The part carries a drone's motor at the arm's end and houses its speed controller. Origin: the rotor's axis at the arm's centreline; x outward, z up.

- Arm: 40 mm tube, ending at x = -62. A separate upper half clamps it with M3 screws at x = -92 and -81, y = ±26. An M4 screw from below at x = -80 stops it turning.
- Motor: 89 mm flange, 84.9 mm spigot, seat at z = -2, four M4 threads on a 36 mm radius at 45 degrees.
- Controller: 54 x 34 x 9 mm, glued in at x = 4; it gets hot. Its supply and signal leads come in through the arm's tube. The motor draws about 2 L/s of air past it.
- Below: a spray rod on M3 screws at y = ±17.5, reaching in 3.8 mm; a lamp with a 9.9 mm spigot at x = -53.

Thrust 147 N, torque 6 N m peak. Spray and dust. 2,400 a year.

A housing with a cup, a trough and many bosses, at 2,400 a year, suits die casting. A380 also carries the controller's heat away.

The cup is 89 mm across, flush with the motor, with drafted walls about 2.5 mm thick, or 2 mm at the motor's register. The controller sits on a raised pad, and the metal there is 5 mm thick. That gives the spray rod's screws enough thread without their touching the controller.

Four bosses carry the motor. Their tops and an 85 mm register are milled after casting, since these set the rotor's axis. The screws come from below, in pockets that leave 4 mm under their heads.

Six 8 mm holes in the floor let cooling air in, and drain the cup's two sides. They can't drain its ends at +x and -x: the pad runs into the outer two bosses and leaves only a slit under 0.3 mm beside the inner two, so water would stand up to 2.5 mm deep, level with the controller's foot. Each end therefore has a 6 mm drain hole of its own, at x = 35.5 and x = -32 on y = 0.

The trough holds the lower half of the tube, with 7 mm deep ears for the clamp screws. Thrust bends this joint with only 147 x 0.087 = 13 N m. A boss under it takes the M4 screw, and another gives the lamp a flat seat with a 10 mm hole. Paint protects the outside.

The model, in FreeCAD:

```python
"""Motor pod."""

import math

import FreeCAD as App
import Part
from FreeCAD import Vector

ROTOR_R = 814
TUBE_D, TUBE_BORE = 40, 37
OUTER_FROM, OUTER_LENGTH = 375, 377
CLEAR = {3: 3.4, 4: 4.5, 5: 5.5, 6: 6.6}
CLAMP_GAP = 0.5
POD_D, POD_FLOOR, POD_TOP, POD_WALL, POD_PAD = 89, -23, -0.5, 2.5, -18
POD_SEAT, SPIGOT_D, MOTOR_SCREW_R, MOTOR_SCREW_Z = -2, 85, 36, -6
TROUGH_FROM, TROUGH_D, TROUGH_SCREWS, TROUGH_EAR = -100, 45, ((-92, 26), (-81, 26), (-92, -26), (-81, -26)), 7
TUBE_END = OUTER_FROM + OUTER_LENGTH - ROTOR_R
LENS_X, LENS_Z, LENS_HOLE = -53, -24, 10
CLOCK_X, CLOCK_BOSS = -80, -26  # a screw into the tube keeps the rotor's axis upright
ROD_SCREW_Y = 17.5
X = Vector(1, 0, 0)
Z = Vector(0, 0, 1)


def sin(a):
    return math.sin(math.radians(a))


def cos(a):
    return math.cos(math.radians(a))


def tan(a):
    return math.tan(math.radians(a))


def polar(angle, along, across=0):
    return along * cos(angle) - across * sin(angle), along * sin(angle) + across * cos(angle)


MOTOR_SCREWS = [polar(a, MOTOR_SCREW_R) for a in (45, 135, 225, 315)]


def rounded(x1, x2, y1, y2, z, radius):
    """The wire of a level rectangle with rounded corners."""
    y1, y2 = min(y1, y2), max(y1, y2)
    r = radius
    return Part.Wire([
        Part.makeLine(Vector(x1 + r, y1, z), Vector(x2 - r, y1, z)),
        Part.makeCircle(r, Vector(x2 - r, y1 + r, z), Z, 270, 360),
        Part.makeLine(Vector(x2, y1 + r, z), Vector(x2, y2 - r, z)),
        Part.makeCircle(r, Vector(x2 - r, y2 - r, z), Z, 0, 90),
        Part.makeLine(Vector(x2 - r, y2, z), Vector(x1 + r, y2, z)),
        Part.makeCircle(r, Vector(x1 + r, y2 - r, z), Z, 90, 180),
        Part.makeLine(Vector(x1, y2 - r, z), Vector(x1, y1 + r, z)),
        Part.makeCircle(r, Vector(x1 + r, y1 + r, z), Z, 180, 270),
    ])


def slot(x1, x2, z, radius):
    """The wire of a level slot along x, between the centres of its ends."""
    return Part.Wire([
        Part.makeLine(Vector(x1, -radius, z), Vector(x2, -radius, z)),
        Part.makeCircle(radius, Vector(x2, 0, z), Z, -90, 90),
        Part.makeLine(Vector(x2, radius, z), Vector(x1, radius, z)),
        Part.makeCircle(radius, Vector(x1, 0, z), Z, 90, 270),
    ])


def turned(points, axis, out):
    """A profile of (diameter, height), drawn towards out and revolved about the axis."""
    corners = [out * (d / 2) + axis * h for d, h in points]
    return Part.Face(Part.makePolygon([*corners, corners[0]])).revolve(Vector(0, 0, 0), axis, 360)


def peg(d, at, along, length, draft):
    return Part.makeCone(d / 2, d / 2 - length * tan(draft), length, Vector(*at), along)


EAR_REACH, FLARE_T = 30.5, 2.5


def trough_ears(side, flare_to):
    """The screw ears along the trough (side -1) or its cap (side 1), and the flange that flares from them into the cup."""
    (first, _), (second, _) = TROUGH_SCREWS[:2]
    face = side * CLAMP_GAP
    beyond = Part.makeBox(50, 200, 100, Vector(flare_to, -100, -50))
    ears = []
    for hand in (1, -1):
        start, end = Vector(first, hand * 28, face), Vector(-27, hand * 35, face)
        edge = Part.Arc(start, Vector(-56, hand * 26, face), end).toShape()
        sides = Part.makePolygon([end, Vector(-27, hand * 16, face), Vector(first, hand * 16, face), start])
        flare = Part.Face(Part.Wire([edge, *sides.Edges]))
        ears.append(flare.extrude(Z * (side * FLARE_T)).cut(beyond))
        for x, width, reach in ((first, 9.6, EAR_REACH), (second, 9.6, EAR_REACH), ((first + second) / 2, 11, EAR_REACH - 3)):
            sections = []
            for z, draft in ((0, 0), (TROUGH_EAR, TROUGH_EAR * tan(2))):
                half = width / 2 - draft
                sections.append(rounded(x - half, x + half, hand * (14 - draft), hand * (reach - draft), face + side * z, 3 - draft))
            ears.append(Part.makeLoft(sections, True, True))
    return ears


POD_INLETS, POD_INLET_D = [polar(a + b, 32) for a in (90, 270) for b in (-19, 0, 19)], 8  # cooling air comes in here, and water drains
POD_DRAINS, POD_DRAIN_D = [(35.5, 0), (-32, 0)], 6  # for the cup's two ends, which pad and bosses dam off


def pod_room():
    """The inside of the cup, less the controller's pad and the four bosses for the motor."""
    mouth = POD_D - 2 * POD_WALL
    room = turned([(0, POD_FLOOR + POD_WALL), (mouth - 5.5, POD_FLOOR + POD_WALL), (mouth - 1.5, POD_FLOOR + 4.5), (mouth, 0), (0, 0)],
                  Z, Vector(*polar(45, 1), 0))
    draft = (POD_PAD - POD_FLOOR) * tan(5)
    pad = Part.makeLoft([rounded(-24, 32, -21, 21, POD_FLOOR, 5),
                         rounded(-24 + draft, 32 - draft, -21 + draft, 21 - draft, POD_PAD, 5 - draft)], True, True)
    room = room.cut(pad)
    top = POD_SEAT + 0.4
    draft = (top - POD_FLOOR) * tan(2)
    boss = Part.makeLoft([slot(MOTOR_SCREW_R, MOTOR_SCREW_R + 10, POD_FLOOR, 6.8),
                          slot(MOTOR_SCREW_R, MOTOR_SCREW_R + 10, top, 6.8 - draft)], True, True)
    for a in (45, 135, 225, 315):
        room = room.cut(boss.rotated(Vector(0, 0, 0), Z, a))
    return room


def pod_casting():
    wall_x = -POD_D / 2
    trough = turned([(0, TROUGH_FROM), (TROUGH_D, TROUGH_FROM), (TROUGH_D, -30), (0, -30)], X, Z)
    trough = trough.cut(Part.makeBox(200, 200, 100, Vector(-150, -100, POD_TOP)))
    pod = trough.multiFuse([
        *trough_ears(-1, -28),
        peg(11, (CLOCK_X, 0, -21), -Z, -21 - CLOCK_BOSS, draft=3),
        peg(20, (LENS_X, 0, -18), -Z, -18 - LENS_Z, draft=3),
    ]).removeSplitter()
    pod = pod.cut(turned([(0, TROUGH_FROM), (TUBE_D, TROUGH_FROM), (TUBE_D, TUBE_END), (TUBE_BORE + 1, TUBE_END + 0.1),
                          (TUBE_BORE + 1, wall_x - 1.2), (0, wall_x - 0.2)], X, Z))
    cup = turned([(0, POD_FLOOR), (POD_D - 8, POD_FLOOR), (POD_D - 1.2, POD_FLOOR + 3.5), (POD_D, POD_TOP), (0, POD_TOP)], Z, -X)
    pod = pod.fuse(cup).removeSplitter()
    pod = pod.cut(pod_room())
    opening = [(-16, 1), (-14, -11), (-6, -17.5), (6, -17.5), (14, -11), (16, 1), (-16, 1)]
    pod = pod.cut(Part.Face(Part.makePolygon([Vector(-48, y, z) for y, z in opening])).extrude(X * 14))
    for x, y in MOTOR_SCREWS:
        pod = pod.cut(peg(9, (x, y, POD_FLOOR), Z, MOTOR_SCREW_Z - POD_FLOOR, draft=2.4))
    return pod


pod = pod_casting()
pod = pod.cut(turned([(0, POD_SEAT), (SPIGOT_D, POD_SEAT), (SPIGOT_D, POD_SEAT + 5), (0, POD_SEAT + 5)], Z, -X))
for d, places in ((CLEAR[4], MOTOR_SCREWS), (3, [*TROUGH_SCREWS, (0, ROD_SCREW_Y), (0, -ROD_SCREW_Y)]), (LENS_HOLE, [(LENS_X, 0)]), (POD_INLET_D, POD_INLETS), (POD_DRAIN_D, POD_DRAINS)):
    for x, y in places:
        pod = pod.cut(Part.makeCylinder(d / 2, 60, Vector(x, y, -40)))
pod = pod.cut(Part.makeCylinder(2, 10, Vector(CLOCK_X, 0, CLOCK_BOSS)))

result = pod.removeSplitter()
Part.show(result)
```
